Near its inlet, a cooker's gas pipe needs a support that takes the force of fitting the hose.

- The pipe is 16 mm in diameter and runs level, front to rear. By the time the support is added it has been bent, and nothing can be threaded along it.
- A sheet-steel beam crosses below. Its flat upper face is 36 mm wide and lies 39 mm under the pipe's axis.
- The beam has two 4.5 mm holes on its centreline, 8 mm either side of the pipe. Tapping screws of 3.5 mm come up through them.
- Force at the support: 122 N, up or down.
- The pipe is brazed to its other fittings, then zinc plated.
- Yearly need: 50,000.

Because nothing can be threaded onto the bent pipe, the hanger cradles it from below. It is an L of 2 mm DC01 steel, 30 mm wide. The upright has a half-round notch of 8.1 mm radius in its upper edge, which leaves a 0.1 mm gap for brazing.

The foot lies on the beam and has two 2.8 mm pilot holes, 16 mm apart and 12 mm from the upright. An upward push of 122 N bends it most at the screws: 122 N × 12 mm over 16.3 mm³, the section less its holes, gives 90 MPa. That is below the 140 MPa at which the softest DC01 yields. In 1.5 mm sheet it would be 160 MPa.

The piece is pierced and folded in a progressive die, and plated with the pipe.

The part in CadQuery (millimetres):

```python
"""Inlet hanger. The gas rail is brazed into its notch; it takes the hose's push and pull to the rear beam"""

import cadquery as cq

BEAM_Z = 740
TAPPING_PILOT = 2.8
INLET_SCREW_PITCH = 16
KNOB_Z = 755
SADDLE_Y = 20
SADDLE_DEEP = 4
PIPE_D = 16
PIPE_Z = KNOB_Z + SADDLE_Y - SADDLE_DEEP + PIPE_D / 2
HANGER_FOOT, HANGER_W, HANGER_T = 12, 30, 2


def folded(plane, corners, t, length):
    """Sheet bent at an inside radius of one thickness; its middle follows the corners."""
    (y0, top), (_, sole), (toe, _) = corners
    h = t / 2
    return (
        cq.Workplane(plane)
        .polyline([
            (y0 - h, top),
            (y0 - h, sole - h),
            (toe, sole - h),
            (toe, sole + h),
            (y0 + h, sole + h),
            (y0 + h, top),
        ])
        .close()
        .extrude(length / 2, both=True)
        .edges(cq.selectors.NearestToPointSelector((0, y0 + h, sole + h)))
        .fillet(t)
        .edges(cq.selectors.NearestToPointSelector((0, y0 - h, sole - h)))
        .fillet(2 * t)
    )


sole = BEAM_Z - PIPE_Z + HANGER_T / 2
hanger = folded("YZ", [(0, -1), (0, sole), (HANGER_FOOT + 7, sole)], HANGER_T, HANGER_W)

notch = cq.Workplane("XZ").circle(PIPE_D / 2 + 0.1).extrude(HANGER_T, both=True)
hanger = hanger.cut(notch)

hanger = (
    hanger.copyWorkplane(cq.Workplane("XY", origin=(0, HANGER_FOOT, 0)))
    .rarray(INLET_SCREW_PITCH, 1, 2, 1)
    .hole(TAPPING_PILOT)
)

result = hanger
```
